A sprung wheel leg of our vineyard robot hangs from the frame by one plate, and that plate is yours. Measure from the leg's vertical axis.

The frame offers two 30 mm square aluminium tubes, running sideways with their centres 66 mm in front of and behind the axis. The plate lies on their tops and becomes a permanent part of the frame. At the front the tubes end 40 mm outboard of the axis.

The leg comes up from below between the tubes. It has an 88 mm flange, a 58 mm spigot that stands 7 mm above the flange, and four M6 threads on a 74 mm circle, at 45 degrees to the tubes.

Worst load: 850 N upward at the wheel, 122 mm outboard of the axis. Twelve a year, for outdoor use.

The wheel's offset makes 850 x 0.122 = 104 N m. The bolts stand 52 mm apart, so the worst corner passes 104 / (2 x 0.052) + 850 / 4 = about 1,200 N to a tube whose edge is 25 mm away. Spread over half the plate's 74 mm width, that bends an 8 mm plate to 76 MPa. A 6 mm plate would reach 135 MPa, above the 115 MPa that 6061-T6 keeps beside a weld. So it is 8 mm.

The plate is laser cut, drilled and welded to the tubes. Its 136 mm length laps each tube by 17 mm, which leaves tube top on which to lay the seam. Its 74 mm width stays inside the tubes' ends.

The 58.3 mm bore centres the spigot, which ends 1 mm below the top face. Four 6.6 mm holes take the screws from above.

CAD program (build123d, mm):

```python
"""Leg plate."""

from math import cos, radians, sin
from build123d import *

CLEAR = {3: 3.4, 4: 4.5, 5: 5.5, 6: 6.6, 8: 9, 10: 11}


def bolt_circle(pcd, count=4, start=45):
    return [(pcd / 2 * cos(radians(start + 360 * k / count)), pcd / 2 * sin(radians(start + 360 * k / count))) for k in range(count)]


PLATE_T = 8
LEG_PLATE_SIZE, LEG_PILOT, LEG_PCD = (74, 136), 58, 74

with BuildPart() as plate:
    with BuildSketch():
        RectangleRounded(*LEG_PLATE_SIZE, 6)
        Circle(LEG_PILOT / 2 + 0.15, mode=Mode.SUBTRACT)
        with Locations(*bolt_circle(LEG_PCD)):
            Circle(CLEAR[6] / 2, mode=Mode.SUBTRACT)
    extrude(amount=PLATE_T)

result = plate.part
```
